Four blocks carry the sliding table of a desktop engraver on two 10 mm rods, which makes 12,000 a year. Each holds one ball bushing, 19 mm in diameter and 29 mm long, with its axis 22 mm below the table's flat underside, where a slot running square across the rod takes M5 T-nuts with 10 mm washers under the screw heads. Measured along the rod from the centre of that slot, the block's outer end must lie at 13 mm, because it stops the table against a rod support; a cross rail passes 20 mm below the axis and a nut housing begins 36 mm to one side. The worst load is 64 N down or 39 N up, in a dusty room.

The bushing sets the length: 29 mm plus a 1 mm shoulder makes 30 mm. With the outer end fixed at 13 mm, the screws come 2 mm off the block's middle.

Loads are small and the number is high, so it is an ABS moulding that opens along the bore. The body is 25 mm round, about 3 mm of wall round the bushing. A hollow between the bore and the foot keeps the walls even. One slide forms the flat sole and the screw holes.

The screws stand 36 mm apart, so their washers just clear the round body. The foot is 48 mm wide and 4 mm thick.

Draft would taper a moulded seat by 0.6 mm, so it is bored to 18.9 mm for a press fit. The bushing enters from the outer end and stops on the shoulder, which leaves a 16 mm opening for the rod.

CAD program (CadQuery, mm):

```python
"""Bearing block.

The origin lies on the bore's axis, at the middle of the block's length. z runs along the rod to the outer end, at z = 15,
and y points up to the table, whose underside is at y = 22. The centre of the table's slot is at z = 2.
"""

from math import radians, tan
import cadquery as cq

PROFILE = 20
SIDE_RAIL = 330
END_X = (SIDE_RAIL - PROFILE) / 2
M5_CLEAR = 5.5
WALL, FLANGE, EDGE_R, BORE_STOCK = 3, 4, 0.8, 0.2
PRESS = 0.1
LEAD_IN, SHOULDER, SHOULDER_REACH = 0.6, 1, 1.5  # at the two ends of a bushing's seat
DEEP_DRAFT = 0.6
SLOPE = tan(radians(DEEP_DRAFT))
BED_PITCH = 45
BED_Z = 62
BED_TRAVEL = 180
ROD = 10
BUSHING = (ROD, 19, 29)
SUPPORT_THICK = 14
SUPPORT_AXIS = 20
BED_ROD_Z = PROFILE + SUPPORT_AXIS
BLOCK_RISE, BLOCK_R, BLOCK_LENGTH = BED_Z - BED_ROD_Z, 12.5, 30
BLOCK_X = END_X - (SUPPORT_THICK + BED_TRAVEL + BLOCK_LENGTH) / 2
BLOCK_OFFSET = BED_PITCH - BLOCK_X
BLOCK_FOOT, BLOCK_BOLTS = 48, 36
SIDES = (-1, 1)


def body(stem, foot, length, radius=EDGE_R):
    """Drafted both ways from a parting line at z = 0, and rounded at both faces."""
    half = stem.extrude(length / 2, taper=DEEP_DRAFT).union(foot.extrude(length / 2, taper=DEEP_DRAFT))
    return half.union(half.mirror("XY")).faces("<Z or >Z").edges().fillet(radius)


def cores(outline, length):
    """Drafted inward from both faces of a body, to z = 0."""
    half = (
        cq.Workplane("XY", origin=(0, 0, -length / 2))
        .placeSketch(outline)
        .extrude(length / 2, taper=DEEP_DRAFT)
    )
    return half.union(half.mirror("XY"))


def seat_core(seat, length):
    """The core of a bushing's seat in a body of that length: a lead-in at the top, stock for boring, and a shoulder at the bottom."""
    r, top, floor, hole = seat / 2 - BORE_STOCK, length / 2, SHOULDER - length / 2, seat / 2 - SHOULDER_REACH
    return (
        cq.Workplane("XZ")
        .polyline([
            (0, top), (0, -top), (hole, -top), (hole, floor),
            (r - SLOPE * (length - SHOULDER - LEAD_IN), floor),
            (r, top - LEAD_IN), (r + LEAD_IN, top),
        ])
        .close()
        .revolve(360, (0, 0, 0), (0, 1, 0))
    )


def block_body(width, nose, length):
    """A round-nosed body with a foot that bolts under the bed. A slide forms the sole, so it is flat."""
    stem = (
        cq.Workplane("XY")
        .moveTo(-width / 2, width / 2 - nose)
        .threePointArc((0, -nose), (width / 2, width / 2 - nose))
        .lineTo(width / 2, BLOCK_RISE)
        .lineTo(-width / 2, BLOCK_RISE)
        .close()
    )
    foot = cq.Workplane("XY").center(0, BLOCK_RISE).rect(BLOCK_FOOT, 2 * FLANGE)
    slide = (
        cq.Workplane("XY")
        .box(2 * BLOCK_FOOT, 2 * FLANGE, 2 * length, centered=(True, False, True))
        .translate((0, BLOCK_RISE, 0))
    )
    return body(stem, foot, length).cut(slide)


def block_holes(offset):
    return (
        cq.Workplane("ZX", origin=(0, BLOCK_RISE, 0))
        .pushPoints([(offset, side * BLOCK_BOLTS / 2) for side in SIDES])
        .circle(M5_CLEAR / 2)
        .extrude(-2 * FLANGE)
    )


def block_moulding():
    hollows = (
        cq.Sketch()
        .push([(0, BLOCK_RISE - FLANGE - BLOCK_R / 2)])
        .rect(2 * (BLOCK_R - WALL), BLOCK_R)
        .reset()
        .circle(BLOCK_R, mode="s")
        .reset()
        .vertices()
        .fillet(0.8)
        .reset()
    )
    return (
        block_body(2 * BLOCK_R, BLOCK_R, BLOCK_LENGTH)
        .cut(cores(hollows, BLOCK_LENGTH))
        .cut(seat_core(BUSHING[1], BLOCK_LENGTH))
        .cut(block_holes(BLOCK_OFFSET))
    )


bore = (
    cq.Workplane("XY", origin=(0, 0, BLOCK_LENGTH / 2))
    .circle((BUSHING[1] - PRESS) / 2)
    .extrude(-(BLOCK_LENGTH - SHOULDER))
)

result = block_moulding().cut(bore)
```
